Body of a small two-jaw air gripper, 1,000 a year, at most 40 g. Origin: centre of the mounting face; x along the travel, z toward the jaws. The host uses four M3 on 19.05 x 15 and two 3 mm dowels at y ±7.5. Two opposed 11 mm pistons run on z 6.9 between a 3 mm pivot pin at x 0 and x ±18.8. Their 2.5 mm drive pins rise to the jaws and travel from x ±8.7 to ±11.9. End caps, 12.8 mm, sit on z 7.5 behind 13 mm retaining rings. Two roller ways, 44.3 x 2.15 x 4, stand on z 18.2, backs at y ±5.9. M2 cap screws at z 23.65, x 0 and ±19.85, cross the channel to preload them. The centring lever needs 9 x 10.8 above z 14.2; its two bars, 7.2 wide, slide under it with the drive pins. One side takes M5 ports for opening, closing and vacuum. The same side seats a sensor kit, with an M3 screw at x 11.1, z 8.2 between two shallow round grooves at z 3.3 and 13.1. Steel shields are held by M1.6 screws at y ±7.4: eight on top, at x ±7.3 and ±16.7, and two in each end, at z 19.8. Air is 7 bar; opening must be throttled.

Weight decides the metal. About 11.8 cm³ remains, which is 32 g in 6061 and 93 g in steel. I mill it from a sawn block to 44.45 x 19.05 x 26, and hard anodise it so that the pistons run straight in the 11.1 mm bore.

Each drive pin passes a slot 2.9 wide and 6.1 long, 0.2 longer than its travel at each end. A ramped undercut sinks the slot's edge away from the piston seals. The 13 mm cap seats have 20 degree lead-ins before and behind the ring groove, whose edge would otherwise shave the seal.

The opening port breaks into the bore between the pistons. The closing port feeds the near end through a 0.6 mm hole, which throttles opening, and from there the far end through a lengthwise drilling. The port leaves 0.43 mm of wall over the bore.

The ways slide into seats under an overhang, where set screws clamp them down. Above the preload screws' 4.1 mm counterbores only 0.3 mm of wall is left.

The part in CadQuery (millimetres):

```python
"""Body."""

import math
import cadquery as cq

PLAY = 0.05  # turned or reamed running fit
PRESS = 0.02
EDGE = 0.2  # broken edge
LEAD = 0.3  # lead-in chamfer
DRILL_POINT = 140
REAM_STOCK, REAM_RUNOUT = 0.2, 0.5  # a pilot hole is this much smaller and deeper than its reamed seat
PITCH = {1.6: 0.35, 2: 0.4, 3: 0.5, 5: 0.8}  # ISO 261 coarse threads
STROKE = 3.2  # of each jaw
BODY_L, BODY_W, BODY_H = 44.45, 19.05, 26
END_X, SIDE_Y = BODY_L / 2, BODY_W / 2
SEAT_D, SEAT_Z, SEAT_X = 13, 7.5, 18.8  # the cap's seat and its shoulder
BORE_D, BORE_Z = 11.1, 6.9  # lower than the seats, to clear the closing port
BORE_LEAD, BORE_LEAD_ANGLE = 0.25, 30  # eases the piston seals in, unbroken all round
BORE_RAMP = BORE_LEAD / math.tan(math.radians(BORE_LEAD_ANGLE))
GROOVE_D, GROOVE_W, GROOVE_MARGIN = 13.6, 0.6, 0.5  # for a 13 mm internal retaining ring
SEAT_RAMP, SEAT_LEAD_ANGLE = GROOVE_MARGIN, 20  # ISO 3601-2 lead-ins for the cap seal, at the mouth and again behind the groove
SEAT_LEAD = SEAT_RAMP * math.tan(math.radians(SEAT_LEAD_ANGLE))
GROOVE_END = GROOVE_MARGIN + GROOVE_W
CHANNEL_W, CHANNEL_Z = 7.8, 18.2
WAY_SEAT_Y = 5.9
POCKET_Z = 14.2  # floor under the synchronizer
WELL_L, WELL_W, WELL_R = 9, 10.8, 2.2  # lets the equalizer down
SLOT_W, SLOT_OVERRUN, SLOT_FLARE = 2.9, 0.2, 0.55  # for the drive pins, which never meet its ends
UNDERCUT_D, UNDERCUT_RUNOUT = 10, 0.35  # sinks each slot's edge out of the seals' reach, between ramps like the lead-in
UNDERCUT_Z = BORE_Z + BORE_D / 2 + BORE_LEAD - UNDERCUT_D / 2
MOUNT_X, MOUNT_Y, MOUNT_M, MOUNT_DEPTH = 19.05, 15, 3, 4
DOWEL_D = 3
OPEN_PORT, PURGE_PORT = (0, 11.2), (-8.2, 16.9)
CLOSE_PORT = (-16.5, 13.6)
PORTS = (CLOSE_PORT, OPEN_PORT, PURGE_PORT)
PORT_M, PORT_DEPTH, PORT_DRILL, PURGE_DRILL = 5, 4.5, 5.7, 6.5  # for ISO 16030 studs up to 4 long, with their gasket
FEED_D, FEED_Y, FEED_Z, FEED_DEPTH = 0.6, 4.15, 11.95, 1.8  # through the shoulder into the closing port; throttles the opening jaws to 0.25 m/s
GALLERY_D, GALLERY_Y, GALLERY_Z, GALLERY_DEPTH = 1.7, -6.3, 13.1, 41.7  # links the two outer rooms
SCALLOP_D, SCALLOP_OFFSET = 7, 4.8  # opens the gallery into each cap's seat, outside the shoulder
GALLERY_STEP = 21.5  # depth of its wider first half
GALLERY_ANGLE = math.atan2(GALLERY_Z - SEAT_Z, GALLERY_Y)
SCALLOP_Y, SCALLOP_Z = SCALLOP_OFFSET * math.cos(GALLERY_ANGLE), SEAT_Z + SCALLOP_OFFSET * math.sin(GALLERY_ANGLE)
PLUG_D, PLUG_L = 2, 3
SENSOR_X, SENSOR_Z, SENSOR_M, SENSOR_SPREAD = 11.1, 8.2, 3, 9.8
SENSOR_DEPTH, SENSOR_DRILL = 2.5, 3.3
SENSOR_R, SENSOR_SINK = 5, 0.2
SENSOR_GROOVES = ((-1.5, SENSOR_Z - SENSOR_SPREAD / 2), (5.3, SENSOR_Z + SENSOR_SPREAD / 2))  # start x, z
PRELOAD_M = 2
PRELOAD_PITCH = 19.85
PRELOAD_Z = 23.65
PRELOAD_XS = (-PRELOAD_PITCH, 0, PRELOAD_PITCH)
PRELOAD_HOLE, PRELOAD_BORE, PRELOAD_SINK = 2.2, 4.1, 2.05  # the head has more play than the shank
WAY_SCREW_M = 2
WAY_SCREW_THREAD = 4.5
WAY_SCREW_XS, WAY_SCREW_Y = (5.6, 14.8), 5.5
PIVOT_D = 3
PIN_D = 2.5
INNER_LAND = 0.8
PISTON_GLAND = 1.15
SEAL_RESERVE = 0.6  # from groove to slot at the ends of the stroke
SEAL_X = STROKE + PIN_D / 2 + SLOT_OVERRUN + SEAL_RESERVE + PISTON_GLAND / 2
PISTON_INNER = SEAL_X + PISTON_GLAND / 2 + INNER_LAND
DRIVE_X = PIVOT_D / 2 + PISTON_INNER + STROKE  # closed, the pistons meet the pivot pin
SLOT_X, SLOT_L = DRIVE_X - STROKE / 2, STROKE + PIN_D + 2 * SLOT_OVERRUN
UNDERCUT_L = SLOT_L + 2 * (UNDERCUT_RUNOUT - BORE_RAMP)
GUIDE_Z = 20.2
GUIDE_SLIP = 0.005  # behind each way until the preload screws are tightened, so that the cages slide in
WAY_H = 2 * (GUIDE_Z - CHANNEL_Z)
SHIELD_XS = (7.3, 16.7)
SHIELD_Y = 7.4
END_SCREW_Z = 19.8
SHIELD_M = 1.6
SHIELD_THREAD = 3.1
UNDERSIDE, PORT_SIDE, LABEL_SIDE = (180, 0, 0), (-90, 0, 0), (90, 0, 0)
ENDS = {-1: (0, -90, 0), 1: (0, 90, 0)}
STANDING = (True, True, False)


def drill_depth(m, thread):
    """A blind tap needs two pitches of hole under it."""
    return thread + 2 * PITCH[m]


def point_depth(d):
    return d / 2 / math.tan(math.radians(DRILL_POINT / 2))


def turned(outline):
    """The solid that a list of (radius, z) sweeps about z."""
    return cq.Workplane("XZ").polyline(outline).close().revolve(360, (0, 0, 0), (0, 1, 0))


def stepped_hole(*steps, lead=0.0, pointed=True):
    """A hole down from z = 0 in (diameter, depth) steps, with a chamfered mouth and the drill's point."""
    outline, top = [(0, 0)] + [(steps[0][0] / 2 + lead, 0)] * (lead > 0), lead
    for d, depth in steps:
        outline += [(d / 2, -top), (d / 2, -depth)]
        top = depth
    return turned(outline + [(0, -top - pointed * point_depth(steps[-1][0]))])


def tapped_hole(m, thread, drill=None, lead=EDGE / 2):
    """With a drill depth of its own it has a flat floor."""
    return stepped_hole((m, thread), (m - PITCH[m], drill or drill_depth(m, thread)), lead=lead, pointed=not drill)


def reamed_hole(d, depth, lead):
    return stepped_hole((d, depth), (round(d - REAM_STOCK, 1), depth + REAM_RUNOUT), lead=lead)


def flared_slot(length, width, flare, angle, depth):
    """A slot along x, down from z = 0, whose mouth is chamfered at that angle to its walls."""
    mouth = (
        cq.Workplane("XY")
        .slot2D(length + 2 * flare, width + 2 * flare)
        .extrude(flare / math.tan(math.radians(angle)), taper=angle)
    )
    throat = cq.Workplane("XY").slot2D(length, width).extrude(depth)
    return mouth.union(throat).rotate((0, 0, 0), (1, 0, 0), 180)


def placed(tool, places):
    """A copy of the tool at each place."""
    return cq.Workplane("XY").newObject([tool.val().moved(place) for place in places])


def top_screw_places(z):
    return [cq.Location((end * x, side * SHIELD_Y, z)) for side in (1, -1) for end in (-1, 1) for x in SHIELD_XS]


def end_screw_places(x):
    return [cq.Location((end * x, side * SHIELD_Y, END_SCREW_Z), turn) for end, turn in ENDS.items() for side in (-1, 1)]


def way_screw_places(z):
    return [cq.Location((end * x, side * WAY_SCREW_Y, z)) for side in (1, -1) for end in (-1, 1) for x in WAY_SCREW_XS]


body = (
    cq.Workplane("XY")
    .box(BODY_L, BODY_W, BODY_H, centered=STANDING)
    .edges("|Z").chamfer(EDGE)
    .faces("<Z").edges().chamfer(EDGE)
)

# cylinder bore with its lead-ins, and the undercut at each drive pin's slot
half = [(BORE_D / 2, SEAT_X - BORE_RAMP), (BORE_D / 2 + BORE_LEAD, SEAT_X), (0, SEAT_X)]
bore = turned([(r, -x) for r, x in reversed(half)] + half)
body = body.cut(placed(bore, [cq.Location((0, 0, BORE_Z), ENDS[1])]))
ramp_end = UNDERCUT_L / 2 + 2 * BORE_RAMP
half = [(UNDERCUT_D / 2, UNDERCUT_L / 2), (UNDERCUT_D / 2 - 2 * BORE_LEAD, ramp_end), (0, ramp_end)]
undercut = turned([(r, -x) for r, x in reversed(half)] + half)
body = body.cut(placed(undercut, [cq.Location((end * SLOT_X, 0, UNDERCUT_Z), turn) for end, turn in ENDS.items()]))

# cap seats and ring grooves, with a lead-in before and behind each groove; tumbling rounds their edges
wall, root, shoulder = SEAT_D / 2, GROOVE_D / 2, SEAT_X - END_X
seat = turned([(0, 0), (wall + SEAT_LEAD, 0), (wall, -SEAT_RAMP), (root, -GROOVE_MARGIN), (root, -GROOVE_END),
               (wall + SEAT_LEAD, -GROOVE_END), (wall, -GROOVE_END - SEAT_RAMP), (wall, shoulder), (0, shoulder)])
body = body.cut(placed(seat, [cq.Location((end * END_X, 0, SEAT_Z), turn) for end, turn in ENDS.items()]))

# jaw channel, way seats, synchronizer pocket and drive pin slots
channel = cq.Workplane("XY", origin=(0, 0, CHANNEL_Z))
body = body.cut(channel.box(BODY_L, CHANNEL_W, BODY_H, centered=STANDING))
body = body.cut(channel.box(BODY_L, 2 * (WAY_SEAT_Y + GUIDE_SLIP), WAY_H + PLAY, centered=STANDING))
pocket = (
    cq.Workplane("XY", origin=(0, 0, POCKET_Z))
    .slot2D(2 * DRIVE_X + CHANNEL_W, CHANNEL_W)
    .extrude(BODY_H - POCKET_Z)
)
well = (
    cq.Workplane("XY", origin=(0, 0, POCKET_Z))
    .rect(WELL_L, WELL_W)
    .extrude(BODY_H - POCKET_Z)
    .edges("|Z").fillet(WELL_R)
)
body = body.cut(pocket).cut(well)
slot = flared_slot(SLOT_L, SLOT_W, SLOT_FLARE, BORE_LEAD_ANGLE, POCKET_Z - BORE_Z)
body = body.cut(placed(slot, [cq.Location((end * SLOT_X, 0, POCKET_Z)) for end in ENDS]))
clamp = tapped_hole(WAY_SCREW_M, WAY_SCREW_THREAD)
body = body.cut(placed(clamp, way_screw_places(BODY_H)))

# mounting face
mount, dowel = tapped_hole(MOUNT_M, MOUNT_DEPTH), reamed_hole(DOWEL_D, MOUNT_DEPTH, EDGE / 2)
pivot = stepped_hole((PIVOT_D - PRESS, CHANNEL_Z), lead=EDGE / 2, pointed=False)
body = body.cut(placed(pivot, [cq.Location((0, 0, 0), UNDERSIDE)]))
body = body.cut(placed(mount, [cq.Location((end * MOUNT_X / 2, side * MOUNT_Y / 2, 0), UNDERSIDE)
                               for end in (-1, 1) for side in (-1, 1)]))
body = body.cut(placed(dowel, [cq.Location((0, side * MOUNT_Y / 2, 0), UNDERSIDE) for side in (-1, 1)]))

# ports and air passages
for (x, z), drill in zip(PORTS, (PORT_DRILL, PORT_DRILL, PURGE_DRILL)):
    port = tapped_hole(PORT_M, PORT_DEPTH, drill)
    body = body.cut(placed(port, [cq.Location((x, SIDE_Y, z), PORT_SIDE)]))
feed = stepped_hole((FEED_D, FEED_DEPTH))
body = body.cut(placed(feed, [cq.Location((-SEAT_X, FEED_Y, FEED_Z), ENDS[-1])]))
plug_seat = stepped_hole((PLUG_D - PRESS, PLUG_L), (PLUG_D - REAM_STOCK, GALLERY_STEP), lead=EDGE)
gallery = stepped_hole((GALLERY_D, GALLERY_DEPTH))
for tool in (plug_seat, gallery):
    body = body.cut(placed(tool, [cq.Location((END_X, GALLERY_Y, GALLERY_Z), ENDS[1])]))
scallop = cq.Workplane("XY").circle(SCALLOP_D / 2).extrude(GROOVE_W)
body = body.cut(placed(scallop, [cq.Location((end * SEAT_X, SCALLOP_Y, SCALLOP_Z), turn) for end, turn in ENDS.items()]))

# sensor seat
sensor = tapped_hole(SENSOR_M, SENSOR_DEPTH, SENSOR_DRILL, LEAD)
body = body.cut(placed(sensor, [cq.Location((SENSOR_X, SIDE_Y, SENSOR_Z), PORT_SIDE)]))
for x, z in SENSOR_GROOVES:
    start = (x, SIDE_Y + SENSOR_R - SENSOR_SINK, z)
    body = body.cut(cq.Workplane("YZ", origin=start).circle(SENSOR_R).extrude(BODY_L))
    body = body.cut(cq.Workplane("YZ", origin=start).sphere(SENSOR_R))

# preload screws: through the port-side wall, tapped in the other
clear = stepped_hole((PRELOAD_BORE, PRELOAD_SINK), (PRELOAD_HOLE, SIDE_Y), pointed=False)
body = body.cut(placed(clear, [cq.Location((x, SIDE_Y, PRELOAD_Z), PORT_SIDE) for x in PRELOAD_XS]))
thread = stepped_hole((PRELOAD_M, SIDE_Y), lead=LEAD, pointed=False)
body = body.cut(placed(thread, [cq.Location((x, -SIDE_Y, PRELOAD_Z), LABEL_SIDE) for x in PRELOAD_XS]))

# shield screws
shield = tapped_hole(SHIELD_M, SHIELD_THREAD)
body = body.cut(placed(shield, top_screw_places(BODY_H) + end_screw_places(END_X)))

result = body
```
